A plate is wanted to hold down the rotor of a small fuel tap. Taking the rotor's axis as datum, two cast posts stand 12.8 mm to either side of it, 7 mm across at their tips and tapped M3. A coil spring, 12.6 mm outside and of 1.5 mm wire, pushes the plate outward with 75 N without pause. The rotor's 8 mm hub turns in the middle and needs steadying; the cast cup round the rotor, 12.3 mm in outer radius, should lie under the plate. The rotor's lever rises past the plate 21 mm from the axis. It sits outdoors on a vibrating engine, and petrol may splash it. Every tap has one, so 200,000 are made a year.

The spring bends the plate between the two posts. Across the middle the moment is 37.5 × (12.8 - 3.5) = 350 N mm. With the hub's hole taken out, 19.4 mm of width is left; at 1.21 mm thick that gives 4.7 mm³ and 74 MPa. A 0.8 mm sheet would reach about 170 MPa, above the 140 that DC01 is sure to bear.

Flat DC01 strip is enough. Outline and holes are cut in one stroke of a compound die, so they stay true to each other, and the piece is tumbled and zinc plated.

The outline is a disc of 13.8 mm radius, wider than the cup, with two ears round the screws. The ears end 16.4 mm from the axis, inside the lever's path. The middle hole is 8.2 mm, a running fit that steadies the hub. The screw holes are 3.2 mm for M3.

The model, in CadQuery:

```python
"""Valve cover."""

from math import acos, cos, sin
import cadquery as cq

COVER_T = 1.21
COVER_R = 13.8
POST_R = 3.6
POST_AT = 12.8
COVER_HOLES = (8.2, 3.2)


def cover_outline():
    """A disc with two ears along x."""
    lean = acos((COVER_R - POST_R) / POST_AT)
    rim_x, rim_y = COVER_R * cos(lean), COVER_R * sin(lean)
    ear_x, ear_y = POST_AT + POST_R * cos(lean), POST_R * sin(lean)
    return (
        cq.Workplane("XY")
        .moveTo(rim_x, rim_y)
        .lineTo(ear_x, ear_y)
        .threePointArc((POST_AT + POST_R, 0), (ear_x, -ear_y))
        .lineTo(rim_x, -rim_y)
        .threePointArc((0, -COVER_R), (-rim_x, -rim_y))
        .lineTo(-ear_x, -ear_y)
        .threePointArc((-POST_AT - POST_R, 0), (-ear_x, ear_y))
        .lineTo(-rim_x, rim_y)
        .threePointArc((0, COVER_R), (rim_x, rim_y))
        .close()
    )


result = (
    cover_outline()
    .extrude(COVER_T)
    .faces(">Z")
    .workplane(origin=(0, 0, 0))
    .pushPoints([(0, 0)])
    .hole(COVER_HOLES[0])
    .pushPoints([(POST_AT, 0), (-POST_AT, 0)])
    .hole(COVER_HOLES[1])
)
```
